In a tiny brushless motor, this fixed part joins the bearings and the stator to a quadcopter's arm. Heights count from the arm's face. Two 1.5 x 4 x 2 mm ball bearings sit at 0 to 2 mm and 4 to 6 mm; the stator, with a 5.04 mm bore, is bonded on from 2.8 mm upward, and its windings hang down to 2.3 mm from a radius of about 3 mm outward. Three 0.9 mm leads, side by side, run from under the windings inward along the arm, between two of the screw positions. M1.6 screws come up through the arm on an 8.5 mm circle and reach 1.5 mm in. They use three of four square positions, and the unused one is mirrored between left and right arms. The rotor pulls up with 1.7 N and reacts with 12 mN m. Yearly need: 6,000, all alike if possible.

The foot has to fit under windings that hang to 2.3 mm, so it is 2 mm thick, and the 1.5 mm of screw inside it can't reach the wire. All four positions are threaded although only three are used; that way one part serves left and right arms. The motor's torque puts only 12 / 4.25 = 2.8 N on the three screws together.

The foot is four 2.6 mm wide lobes round a hub, with no metal between them: the leads pass there, as the 0.3 mm between foot and windings is too low for them. From it rises a 5 mm tube for the stator, with a 5.6 mm neck whose shoulder sets the stator's height at 2.8 mm.

Bearing seats are 3.99 mm for a light press, against the shoulders of a 3.3 mm bore. Small reliefs let each bearing reach its shoulder. The wall round the upper seat is only 0.5 mm, hence aluminium 7075-T6. Tube and seats are turned; the lobes are milled and tapped.

The part in build123d (millimetres):

```python
"""Motor base."""

from math import hypot
from build123d import *

UP = (Align.CENTER, Align.CENTER, Align.MIN)
M16 = 1.6
FOOT_PCD = 8.5  # foot of an 1103 motor: four M1.6
FOOT_T, LOBE_D, FOOT_HUB_D, FOOT_BLEND = 2, 2.6, 5.9, 1
TUBE_D, TUBE_H, TUBE_BORE, NECK_D = 5, 6, 3.3, 5.6
BEARING_D = 4
BEARING_W = 2
SEAT_D = BEARING_D - 0.01  # a light press
RELIEF_D, RELIEF_W, LEAD_IN = 4.1, 0.5, 0.1  # the relief lets a bearing reach its shoulder
STATOR_Z = 2.8


def motor_foot(stock=0, blend=FOOT_BLEND):
    """Four lobes round a hub."""
    hub = FOOT_HUB_D / 2 + stock
    with BuildSketch() as foot:
        Circle(hub)
        for angle in (45, -45):
            SlotCenterToCenter(FOOT_PCD, LOBE_D + 2 * stock, rotation=angle)
        fillet([v for v in foot.vertices() if abs(hypot(v.X, v.Y) - hub) < 0.01 and abs(v.X * v.Y) > 0.01], blend)
    return foot.sketch


with BuildPart() as base:
    extrude(motor_foot(), FOOT_T)
    Cylinder(NECK_D / 2, STATOR_Z, align=UP)
    Cylinder(TUBE_D / 2, TUBE_H, align=UP)
    Hole(TUBE_BORE / 2)
    with Locations((0, 0, 0), (0, 0, TUBE_H - BEARING_W)):
        Cylinder(SEAT_D / 2, BEARING_W, align=UP, mode=Mode.SUBTRACT)
    mouths = base.edges().filter_by(GeomType.CIRCLE).filter_by(lambda e: abs(e.radius - SEAT_D / 2) < 0.01).sort_by(Axis.Z)
    chamfer([mouths[0], mouths[-1], base.faces().sort_by(Axis.Z)[-1].outer_wire().edge()], LEAD_IN)
    with Locations((0, 0, BEARING_W - RELIEF_W), (0, 0, TUBE_H - BEARING_W)):
        Cylinder(RELIEF_D / 2, RELIEF_W, align=UP, mode=Mode.SUBTRACT)
    with PolarLocations(FOOT_PCD / 2, 4, 45):
        Hole(M16 / 2)

result = base.part
```
